Inside a control cabinet, a fan draws the cabinet's air into an air conditioner hung on the outside. Fan and plate must come out together through a hatch in the conditioner's rear panel, from within the cabinet. Sizes in mm, from the fan's axis:
- Hatch: 352 × 262, with M5 threads round it at x 0 and ±186, y ±141.
- Fan bracket, behind the plate: M5 threads at x ±161, y ±22.
- Motor: 2.0 kg, its middle 82 behind the plate, 2500 rpm.
- Inlet ring: mouth 193 across, four 3 mm rivets on a 211 circle, at 45° to the axes. Its gap to the wheel is only 4 and must hold.
- Finger guard, on the cabinet side: four M5 screws on a 249 circle, on the axes.
- Mounting hooks limit the width to 440, a gasket the height to 180 above the axis.
- 400 a year, handled at service.

Inlet ring and motor bracket both sit on this one plate. The 4 mm gap at the wheel is therefore set on the bench, and play at the hatch screws can't change it.

The plate is flat, 392 × 302 mm, and laps the hatch by 20 mm all round. It has no gasket, as there is cabinet air on both sides and a small leak only sends some of it round again.

Galvanised sheet 1 mm thick is enough. The motor's moment is 2.0 × 9.81 × 82 = 1600 N mm, and over screws 44 mm apart on two feet that gives 18 N a screw; wheel and bracket add less than that again. The zinc saves painting, and laser cutting makes the outline and all the holes in one go.

Holes for the hatch and bracket screws are 6 mm. Those for the guard are 6.4 mm and take pressed-in M5 nuts, so the guard can be screwed on from the cabinet side. The outer edge is broken 0.2 mm, because hands hold it at service.

CAD program (CadQuery, mm):

```python
"""Fan plate. Carries the cabinet fan; with it taken out, the evaporator and its pan can be washed down"""

import cadquery as cq

BRUSHED = 0.2  # the plate's outer edge is broken so far on both faces, as hands hold it
M5_CLEAR = 6
M5_CLINCH = 6.4
RIVET_HOLE = 3.2
FAN_PLATE = (392, 302, 1)
HATCH_SCREWS = (372, 282)
FAN_D = 250
FAN_EYE = 173
FAN_GAP = 4
RING_BELL = 14
RING_FLANGE = 18
STRAP_CLEAR = 18
STRAP_FOOT = 28
STRAP_SCREWS = 44
STRAP_EDGE = 10

mouth_d = FAN_EYE - 2 * FAN_GAP + 2 * RING_BELL
ring_rivets = mouth_d + RING_FLANGE
guard_circle = mouth_d + 2 * (RING_FLANGE + STRAP_EDGE)
strap_span = FAN_D + 2 * (STRAP_CLEAR + STRAP_FOOT - STRAP_EDGE)

lid = (
    cq.Workplane("XY", origin=(0, 0, -FAN_PLATE[2]))
    .box(*FAN_PLATE, centered=(True, True, False))
    .edges("|Z")
    .fillet(5)
    .faces("|Z")
    .edges()
    .chamfer(BRUSHED)
)

lid = lid.faces(">Z").workplane(origin=(0, 0, 0)).hole(mouth_d)

lid = (
    lid.faces(">Z")
    .workplane(origin=(0, 0, 0))
    .rarray(HATCH_SCREWS[0] / 2, HATCH_SCREWS[1], 3, 2)
    .hole(M5_CLEAR)
)
lid = (
    lid.faces(">Z")
    .workplane(origin=(0, 0, 0))
    .rarray(strap_span, STRAP_SCREWS, 2, 2)
    .hole(M5_CLEAR)
)
lid = (
    lid.faces(">Z")
    .workplane(origin=(0, 0, 0))
    .polarArray(guard_circle / 2, 0, 360, 4)
    .hole(M5_CLINCH)
)
lid = (
    lid.faces(">Z")
    .workplane(origin=(0, 0, 0))
    .polarArray(ring_rivets / 2, 45, 360, 4)
    .hole(RIVET_HOLE)
)

result = lid
```
